- Upper, sliding half of a mover's tower; it sets the height of the trailer coupling.
- Slides over a round post of 40. An M10 bolt crosses the post 15.5 below its upper end. A wider collar lies 193 below that end.
- A coupling plate, 6 thick, is welded across this piece's top. In the lowest setting it rests on the post's end.
- Height range at least 70, in steps of 30 or less.
- Play on the post must be adjustable.
- An ear plate is welded on, 10 to 15 below the top.
- Loads at the top: 2,940 N down and 2,600 N sideways.
- Used in rain; 1,000 a year.

Stock tube of 50 x 4.5 has a bore of 41, which slides over the post with 0.5 all round. Sawn to 190, it stops 3 short of the collar in the lowest setting. S355 takes the two welds, and zinc plating follows them.

Four cross holes of 10.5 lie 15.5, 41.5, 67.5 and 93.5 below the top. They give steps of 26 and a range of 78, and in the highest setting 112 of tube still overlaps the post. The bolt bears with 2,940 / (2 x 4.5 x 10) = 33 MPa.

Near the lower end, three M5 holes take screws that press on the post and remove the play there. With these alone the gap of 0.5 stays higher up, and in the highest setting the coupling rocks by 0.9 either way. So three M8 holes, 106.5 below the top and in line with the M5 holes, take set screws that press on the post too. In the highest setting they still meet it 28.5 below its end. The coupling stands 112.5 above them, so the tube bends at their holes with 293 N m, or 44 MPa on the full section.

The model, in CadQuery:

```python
"""Outer tube. Its lower end is at z = 0 and its top at z = 190.
TUBE_Z, BOLT_Z, GUIDE_SCREW_Z and CLAMP_SCREW_Z are heights above the ground, with the tube one step above its lowest setting."""

import cadquery as cq

CLEAR = {3: 3.4, 4: 4.5, 5: 5.5, 6: 6.6, 8: 9, 10: 10.5}  # screw holes
TUBE_D = 50
TUBE_Z = 267
TUBE_L = 190
TUBE_WALL = 4.5
HEIGHT_HOLES, HEIGHT_PITCH, BOLT_Z, GUIDE_SCREW_Z, GUIDE_ANGLES = 4, 26, 415.5, 275.5, (-30, 90, 210)
CLAMP_SCREW_Z = 350.5  # a second ring of screws, on the post in every setting
HEIGHT_ZS = [BOLT_Z - TUBE_Z + (1 - k) * HEIGHT_PITCH for k in range(HEIGHT_HOLES)]

tube = cq.Workplane("XY").circle(TUBE_D / 2).circle(TUBE_D / 2 - TUBE_WALL).extrude(TUBE_L)
tube = tube.cut(
    cq.Workplane("YZ")
    .pushPoints([(0, z) for z in HEIGHT_ZS])
    .circle(CLEAR[10] / 2)
    .extrude(TUBE_D, both=True)
)

guide_hole = cq.Workplane("YZ").center(0, GUIDE_SCREW_Z - TUBE_Z).circle(5 / 2).extrude(TUBE_D)
clamp_hole = cq.Workplane("YZ").center(0, CLAMP_SCREW_Z - TUBE_Z).circle(8 / 2).extrude(TUBE_D)  # M8
for a in GUIDE_ANGLES:
    tube = tube.cut(guide_hole.rotate((0, 0, 0), (0, 0, 1), a))
    tube = tube.cut(clamp_hole.rotate((0, 0, 0), (0, 0, 1), a))

result = tube
```
